Fingers and coolant must be kept away from a toothed belt and its pulleys, which run in an upright tray 281 mm wide and 210 mm high on the front of a rotary table. The tray's rim is 12 mm wide and carries a 1 mm rubber gasket. From the tray's middle, twelve M5 threads run round the rim: columns at x = ±44.8 and ±134.5 mm, rows at y = ±33 and ±99 mm, leaving out the four inner crossings. The pulleys end 4 mm below the rim. The tray opens into a box with 230 V wiring, so the cover must be earthed: a strap from the tray ends in an M5 ring terminal on the cover's back, at x = 114.5 and y = −32 mm as seen from the front. The cover is removed to tension the belt, bears no load in use, and is needed 200 times a year.

With the pulleys 4 mm below the rim, a flat cover clears them, so no pressed or folded depth is needed. A 2 mm sheet of DC01 steel, 281 × 210 mm, matches the tray's outline and weighs about 0.9 kg.

Twelve 5.5 mm holes put a screw at most 90 mm from the next, which keeps the sheet down on its gasket. They sit 6 mm from the edge, in the middle of the rim.

The blank is laser-cut and deburred, gets an M5 × 12 earthing stud welded to its back for the strap, and is then powder coated, since plain steel would rust in coolant. The stud's thread and its 10 mm contact flange are masked, because neither the coating nor the rubber gasket conducts. The stud is a bought part and is not in the model. Corners are rounded to 3 mm, so there is no sharp point for the hand or the coating.

The model, in OpenSCAD:

```openscad
// Box lid.

$fn = 96;

SHEET = 2;
CLEAR_5 = 5.5;  // M5 screws
BOX_X0 = -3;
BOX_X1 = 278;
BOX_Z0 = -131;
BOX_Z1 = 79;
BOX_R = 3;
BOX_W = BOX_X1 - BOX_X0;
BOX_H = BOX_Z1 - BOX_Z0;
LID_INSET = 6;

function round_the_rim(w, h, inset, across, down) = [
    for (i = [0 : across], j = [0 : down])
        if (i == 0 || i == across || j == 0 || j == down)
            [(w - 2 * inset) * (i / across - 1 / 2), (h - 2 * inset) * (j / down - 1 / 2)]
];

LID_SCREWS = round_the_rim(BOX_W, BOX_H, LID_INSET, 3, 3);

linear_extrude(SHEET)
    difference() {
        offset(r = BOX_R)
            square([BOX_W - 2 * BOX_R, BOX_H - 2 * BOX_R], center = true);
        for (p = LID_SCREWS)
            translate(p)
                circle(d = CLEAR_5);
    }
```
